- Job: inside the tyre of a small rover's wheel, keep the two beads apart, so that each is pinched against its rim lip.
- Wheel barrel: 55.9 mm across, on the same axis. The ring goes over it.
- Rim lips: their inner faces lie 18.5 mm to each side of the tyre's middle plane.
- Beads: rubber, 3 mm thick, reaching from 56 to about 63 mm diameter. Each should end up 2.4 mm thick, and then pushes back with roughly 1 MPa.
- Foam insert round the ring: 62 mm inside diameter.
- It must pass through the tyre's 56 mm opening by stretching the rubber.
- Wet grass and dust get in.
- 200 a year.

The lips are 37 mm apart. Two beads of 2.4 mm leave 32.2 mm, and that is the ring's length. The squeeze depends on it, so I turn the ring and part it from acetal tube, which wastes little material, doesn't rust and hardly swells in the wet.

The bore is 56.2 mm, 0.15 mm clear of the barrel all round, so it slides on by hand inside a tyre. The outside is 59.2 mm. This gives a 1.5 mm wall that bears fully on the beads and stays 1.4 mm clear of the foam. A thicker wall would grip more rubber, but would be harder to push through the tyre's opening.

The rubber's 1 MPa acts on the ring's own end faces, so the stress along the wall is also about 1 MPa. Acetal carries that easily. There are no holes or steps, and either end can go first.

The part in CadQuery (millimetres):

```python
"""Inner ring."""

import cadquery as cq

BEAD_D = 56
BEAD_IN = 15.5
BEAD_SQUEEZE = 0.6

INNER_RING_HALF = BEAD_IN + BEAD_SQUEEZE

result = (
    cq.Workplane("XY")
    .circle(29.6)
    .circle(BEAD_D / 2 + 0.1)
    .extrude(INNER_RING_HALF, both=True)
)
```
